- End piece of a gripper's finger. It centres a round rod of 6 to 12 mm and holds it without marking it.
- Datum: a point on the finger's centre line, level with the rod's axis. y points toward the rod, z up the finger.
- Finger: aluminium bar, 7 mm along the rod by 8 mm along y. It comes from above and ends at z = −2. A bridge, also 8 mm along y, joins it to the jaw's second finger, on one side or the other along x; its underside is at z = 9.
- An identical tip faces this one, turned half round about z. The two must close on the thinnest rod without touching.
- Rubber pads, 8 × 8 × 1 mm, line the gripping faces.
- Pressing force: up to 22 N on each tip.
- The tip bumps into rods as the drone approaches, so nothing sharp on its underside or back.
- Eight a year, indoors.

A 90 degree vee centres any rod in the range, but two full vees would collide on a thin one. So each half of the tip has only one flank, up on one side and down on the other. The facing tip's flanks pass beside them, with a 0.6 mm gap between the halves.

Each flank is 9 mm long, and its pad covers it from 1 to 9 mm. Rods of 6 to 12 mm touch at 4 to 7 mm, well within the pad.

Apart from a flat front, the flanks, which stand out toward the rod, and a flat top, the outside is a 20 mm ball, which slides off whatever it bumps. The lower flank would not with plain edges: the square corners of its underside would stand up to 5.5 mm outside the ball and could catch on a rod. So that flank's edges outside the ball are rounded by 1 mm, all but the edges of the face under the pad. A pocket of 7.4 × 8.4 mm takes the finger, with 0.2 mm all round for adhesive, and its floor stops on the finger's end. Split flanks on a ball are simple to print in nylon powder, and eight a year would not pay for a mould.

CAD program (build123d, mm):

```python
"""Finger tip. Its vee looks along +y. Each half has one flank, so that two facing tips mesh round a thin rod."""

import math
from build123d import *

JAW_T = 7
JAW_W = 8
TIP_D = 20
VEE_APEX = 5.6
VEE_FLANK = 9
GRIP_PAD = 8
ALONG_X = Plane.YZ  # spots are (y, z)


def block(xs, ys, zs, mode=Mode.ADD):
    with Locations((sum(xs) / 2, sum(ys) / 2, sum(zs) / 2)):
        Box(abs(xs[1] - xs[0]), abs(ys[1] - ys[0]), abs(zs[1] - zs[0]), mode=mode)


def pocket(xs, ys, zs):
    block(xs, ys, zs, Mode.SUBTRACT)


def outline(points, radius=0, on=Plane.XY):
    """A polygon with round corners."""
    with BuildSketch(on) as sketch:
        Polygon(*points, align=None)
        if radius:
            fillet(sketch.vertices(), radius)
    return sketch.sketch


def prism(points, start, end, radius=0, on=Plane.XY, mode=Mode.ADD):
    extrude(outline(points, radius, on.offset(start)), amount=end - start, dir=on.z_dir, mode=mode)


r, reach = TIP_D / 2, VEE_FLANK / math.sqrt(2)
flank = [(VEE_APEX, 0), (VEE_APEX + reach, reach), (VEE_APEX + reach - 1.5, reach + 1.5), (5, 7), (2, 3), (2, 0)]
with BuildPart() as lower:  # round below the face under its pad, so that it doesn't catch on a rod
    prism([(y, -z) for y, z in flank], -GRIP_PAD - 0.3, -0.3, on=ALONG_X)
    fillet([e for e in lower.edges() if min(v.Z for v in e.vertices()) < -reach - 0.1], 1)
with BuildPart() as tip:
    Sphere(r)
    pocket((-r, r), (VEE_APEX, r), (-r, r))
    prism(flank, 0.3, GRIP_PAD + 0.3, on=ALONG_X)
    add(lower.part)
    pocket((-JAW_T / 2 - 0.2, JAW_T / 2 + 0.2), (-JAW_W / 2 - 0.2, JAW_W / 2 + 0.2), (-2, r))
    pocket((-r, r), (-r, r), (8, r))

result = tip.part
```
